This piece carries the push of a hand lever to a sliding blade, and pulls the blade back again. Its pivot is a 3.4 mm rivet in a lever whose sides are 1.9 mm apart. The blade's tail bar, 2 mm long and 1.43 mm thick, lies 12.45 mm in front of the rivet and has a window 2.2 mm wide ahead of it. Between rest and full stroke the line from bar to rivet flattens from 29 to 12 degrees above the blade. A return spring of 1 mm wire pulls with 10 to 25 N toward a point that is, at rest, 42 mm behind the rivet and 7 mm below it; this pull must also keep the piece down on the bar. A finger must be able to lift it off from behind the rivet to free the blade. The push reaches 850 N. Damp and solvents; 200,000 a year.

The piece is flat, so it can be pierced and blanked in one tool. I use 1.5 mm 420 stainless, which leaves 0.2 mm a side in the lever, hardened for the contact with the bar and tempered tough for the shocks.

At the front a 2.7 mm notch drops over the tail bar, with room for the change of angle. Its rear face pushes the blade, and the tongue ahead of it enters the window and pulls the blade back.

The spring's 1.8 mm hole sits in a lobe 4.1 mm below the rivet. At rest the pull passes 2.3 mm below the rivet, so 10 N gives 23 Nmm that holds the notch down without a second spring. A tab reaches 9.6 mm behind the rivet; pressing it lifts the tongue. The rivet hole is 3.5 mm, for a free turn, and the notch's inner corners are rounded against cracking.

The model, in OpenSCAD:

```openscad
// Link.

$fn = 96;

SHEET = 1;  // the tool's body, under the blade; heights count from its back
HOLDER_T = 1.9;
HOLDER_Z = SHEET + 0.1;  // the holder, a plate under the blade, sits 0.1 mm above the body's sheet
SHEAR_Z = HOLDER_Z + HOLDER_T;  // the blade runs on the holder
SPACER_T = 1.5;
BLADE_T = SPACER_T - 0.07;
TAIL_X = 41.5;
PIVOT = [43.5, 19.5];
OPEN = 38;
CRANK = [1, 13.2];
RIVET_D = 3.4;
RIVET_PLAY = 0.1;
LINK_T = 1.5;
NOTCH_W = 2.7;
HOOK = [1.8, -4.1];  // below the rivet, so that the spring keeps the notch down on the blade
HOOK_HOLE = 1.8;

// Where a point of a piece lies in x and z, when the piece is turned by angle and set on origin.
function turned(point, angle, origin) =
    let (c = cos(angle), s = sin(angle))
    origin + [c * point[0] - s * point[1], s * point[0] + c * point[1]];

TAIL = [TAIL_X, SHEAR_Z + BLADE_T / 2];
RIVET = turned([CRANK[0], -CRANK[1]], OPEN, PIVOT);
LINK_L = norm(RIVET - TAIL);
RIVET_HOLE = RIVET_D + RIVET_PLAY;
LINK_OUTLINE = [  // x, y, corner radius
    [-LINK_L - 4.4, 4, 2.5], [-LINK_L - 3.6, -1.1, 1.4],  // tongue
    [-LINK_L - NOTCH_W / 2, -1.1, 0.5], [-LINK_L - NOTCH_W / 2, NOTCH_W / 2, 1.3],  // pulling face
    [-LINK_L + NOTCH_W / 2, NOTCH_W / 2, 1.3], [-LINK_L + NOTCH_W / 2, -1.5, 0.5],  // pushing face
    [-4, -1.5, 5], [0.3, -6.85, 2.8], [4.55, -6.85, 2.7],  // lobe for the spring
    [4.55, -1.4, 0.8], [9.6, -0.9, 0.9], [9.6, 1.1, 0.9], [0.8, 3.8, 4]  // release tab
];

function xy(corner) = [corner[0], corner[1]];
function unit(v) = v / norm(v);

// The arc that rounds corner p, on the way from corner a to corner b.
function corner_arc(a, p, b) =
    let (
        r = p[2],
        u = unit(xy(p) - xy(a)),
        v = unit(xy(b) - xy(p)),
        turn = atan2(cross(u, v), u * v),
        side = sign(turn),
        centre = xy(p) - u * r * tan(abs(turn) / 2) + side * r * [-u[1], u[0]],
        start = atan2(u[1], u[0]) - side * 90,
        steps = ceil($fn * abs(turn) / 360)
    )
    [for (i = [0 : steps])
        let (angle = start + turn * i / steps)
        centre + r * [cos(angle), sin(angle)]];

module rounded_polygon(corners) {
    n = len(corners);
    polygon([
        for (i = [0 : n - 1])
            each corner_arc(corners[(i + n - 1) % n], corners[i], corners[(i + 1) % n])
    ]);
}

module link() {
    linear_extrude(LINK_T)
        difference() {
            rounded_polygon(LINK_OUTLINE);
            circle(d = RIVET_HOLE);
            translate(HOOK) circle(d = HOOK_HOLE);
        }
}

link();
```
